At the rear of a greased shelf slide, two moving members arrive at 0.3 m/s and must be stopped softly, with about 260 N on the fixed rail's end tab, and the shelf must then be held shut against 22 N a side. The tab is 32 mm wide and 1.2 mm thick and stands 10.8 mm above the rail's floor, in a channel 40.8 mm high; measured ahead of the tab's front face and up from the floor, the middle member stops at 22.8 mm and its web, notched 21 mm wide in the middle, lies below 3.9 mm, and the shelf's rail stops at 11.8 mm and lies between 4.9 and 11.5 mm. That rail is open at its end, 22.9 mm high inside, with two dimples at 16.4 mm, 6 mm either side of the middle, that reach down to 8.7 mm. The shelf's side wall runs on over the tab at 11.5 mm. We use 40,000 a year.

Nitrile rubber of 80 Shore A withstands the slide's grease and can be both stop and catch. The block is compression moulded, parted at its flat underside.

It has two landings: a low step, 4.3 mm high, for the middle member, and a taller back, 11.1 mm high, for the shelf's rail. Two openings of 12 × 4 mm through the back make it softer.

Between the landings a nose enters the rail's open end. It is 23.5 mm high, so the flanges pinch it by 0.3 mm each, and its front is tapered as a lead-in. Across the nose runs a ridge of 2 mm radius that overlaps the dimples by 1.4 mm. They snap over it on closing and must squeeze it again on opening. The holding force is to be tested.

A slot of 31.2 × 0.8 mm stretches over the 32 × 1.2 mm tab, so the bumper grips without glue or screws.

The part in FreeCAD (millimetres):

```python
"""Bumper. Pushed over the fixed rail's end tab. The middle member lands on its low step and the shelf's rail (the inner member) on its hollow back;
the ridge on its nose holds the shelf shut.
X points up, with the fixed rail's floor at x = 1.2; y points to the rear, with the tab's front face at y = 498.8."""

import FreeCAD as App
import Part
from FreeCAD import Vector
from math import cos, radians, tan

SLIDE_L, SLIDE_H, SLIDE_W = 500, 45, 12.7
MEMBER_T = 1.2
MIDDLE_REAR = 476
INNER_REAR = 487
RACE_R = 2.02
FLANK = 25
OUTER_BALL_X, INNER_BALL_X = 6, 8.5
REAR_TAB = (32, 11.4)  # the fixed rail's end tab: its width, and its height from the middle of the floor's sheet
BUMPER_REAR, BUMPER_H, BUMPER_CORNER, BUMPER_GRIP = 502, 39, 0.8, 0.4
BUMPER_STEP, NOSE_TOP, BUMPER_TOP = 5.5, 9.6, 12.3
NOSE_PINCH, NOSE_LEAD, BUMPER_HOLLOW = 0.3, (3.5, 1.6), (12, 4)
RIDGE_Y, RIDGE_X, RIDGE_R = 479, 9.3, 2
SLOPE = tan(radians(FLANK))
APEX = (RACE_R + MEMBER_T / 2) / cos(radians(FLANK))
OUTER_BALL_Z = SLIDE_H / 2 - MEMBER_T - RACE_R
INNER_BALL_Z = OUTER_BALL_Z - 2 * APEX + (INNER_BALL_X - OUTER_BALL_X) * SLOPE
INNER_CLEAR_Z = INNER_BALL_Z - RACE_R - MEMBER_T

nose = INNER_CLEAR_Z + NOSE_PINCH
parts = []
for front, top in ((MIDDLE_REAR, BUMPER_STEP), (INNER_REAR, BUMPER_TOP)):
    block = Part.makeBox(top - MEMBER_T, BUMPER_REAR - front, BUMPER_H, Vector(MEMBER_T, front, -BUMPER_H / 2))
    corners = [e for e in block.Edges if abs(e.tangentAt(e.FirstParameter).x) > 0.9]
    parts.append(block.makeFillet(BUMPER_CORNER, corners))

half = [(MIDDLE_REAR, nose - NOSE_LEAD[1]), (MIDDLE_REAR + NOSE_LEAD[0], nose), (INNER_REAR, nose)]
outline = half + [(y, -z) for y, z in reversed(half)]
points = [Vector(BUMPER_STEP, y, z) for y, z in outline + outline[:1]]
parts.append(Part.Face(Part.makePolygon(points)).extrude(Vector(NOSE_TOP - BUMPER_STEP, 0, 0)))

# drawn downwards, which keeps the cylinder's seam inside the nose
ridge_z = nose - NOSE_LEAD[1]
parts.append(Part.makeCylinder(RIDGE_R, 2 * ridge_z, Vector(RIDGE_X, RIDGE_Y, ridge_z), Vector(0, 0, -1)))

bumper = parts[0].multiFuse(parts[1:]).removeSplitter()

hollow_y = (INNER_REAR + SLIDE_L - MEMBER_T) / 2
hollow_z = sum(BUMPER_HOLLOW) / 2
length, width = BUMPER_HOLLOW
r = width / 2
for z in (-hollow_z, hollow_z):
    low, high = z - length / 2 + r, z + length / 2 - r
    a = Vector(0, hollow_y - r, low)
    b = Vector(0, hollow_y + r, low)
    c = Vector(0, hollow_y + r, high)
    d = Vector(0, hollow_y - r, high)
    slot = Part.Wire([
        Part.Arc(a, Vector(0, hollow_y, low - r), b).toShape(),
        Part.LineSegment(b, c).toShape(),
        Part.Arc(c, Vector(0, hollow_y, high + r), d).toShape(),
        Part.LineSegment(d, a).toShape(),
    ])
    bumper = bumper.cut(Part.Face(slot).extrude(Vector(SLIDE_W, 0, 0)))

tab_t = MEMBER_T - BUMPER_GRIP
tab_w = REAR_TAB[0] - 2 * BUMPER_GRIP
bumper = bumper.cut(
    Part.makeBox(SLIDE_W, tab_t, tab_w, Vector(0, SLIDE_L - MEMBER_T / 2 - tab_t / 2, -tab_w / 2))
)

result = bumper
Part.show(result)
```
